A fork mast tilts on two pivots above a 100 mm square cross beam, whose top is flat over the middle 68 mm. At each pivot a pair of lugs holds a 35 mm pin, with its axis 45 mm above the beam's top and over its centreline; between the lugs turns a mast boss 60 mm long, and the pin has a grip of 92 mm. One lug takes up to 45 kN fore or aft together with 16 kN downward. It lives in mud at the front of the machine, and 240 a year are needed.

Taking 1 mm of play at each end of the boss, the pin's 92 mm grip leaves (92 − 62) / 2 = 15 mm for each lug. The beam's flat sets the width at 68 mm; anything wider would hang over the rounded corners and spoil the weld.

The foot is the weakest place. There 45 kN × 45 mm gives 2.03 kN m on 15 × 68² / 6 = 11,560 mm³, or 175 MPa, and the downward load adds 16 MPa. That calls for S355. The pin presses on the hole with about 91 MPa.

The sides run straight up into a 34 mm radius round the pin, which leaves 16.5 mm of steel around the hole. I laser-cut the outline and finish the 35 mm hole after welding, in line with its partner, so that weld distortion can't pinch the pin.

CAD program (build123d, mm):

```python
"""Pivot lug: X forward, Y up, with the origin on the pin's axis at half the plate's thickness; the beam's top is at Y = -45."""

from build123d import *

RAIL_TOP = 380
MAST_PIVOT = (1905, 425)
PIVOT_PIN = (35, 92)
PIVOT_BOSS = (35, 60)
CUT = Mode.SUBTRACT


def about(half, middle=0):
    return (middle - half, middle + half)


def outline(*corners, mode=Mode.ADD):
    """A polygon in the sketch; a third number rounds that corner."""
    if sum(a[0] * b[1] - a[1] * b[0] for a, b in zip(corners, corners[1:] + corners[:1])) < 0:
        corners = corners[::-1]
    face = Face(Wire.make_polygon([c[:2] for c in corners]))
    for x, y, r in (c for c in corners if len(c) > 2):
        face = face.fillet_2d(r, [face.vertices().sort_by_distance((x, y, 0))[0]])
    add(face, mode=mode)


def oblong(a, b, r=0, mode=Mode.ADD):
    """A rectangle between two spans, with corners of radius r."""
    outline(*[(*p, r) if r else p for p in ((a[0], b[0]), (a[1], b[0]), (a[1], b[1]), (a[0], b[1]))], mode=mode)


def discs(d, *places, mode=Mode.ADD):
    with Locations(*places):
        Circle(d / 2, mode=mode)


def holes(d, *places):
    discs(d, *places, mode=CUT)


with BuildPart() as plate:
    with BuildSketch():
        oblong(about(34), (RAIL_TOP - MAST_PIVOT[1], 0))
        discs(68, (0, 0))
        holes(PIVOT_PIN[0], (0, 0))
    extrude(amount=(PIVOT_PIN[1] - PIVOT_BOSS[1] - 2) / 4, both=True)

result = plate.part
```
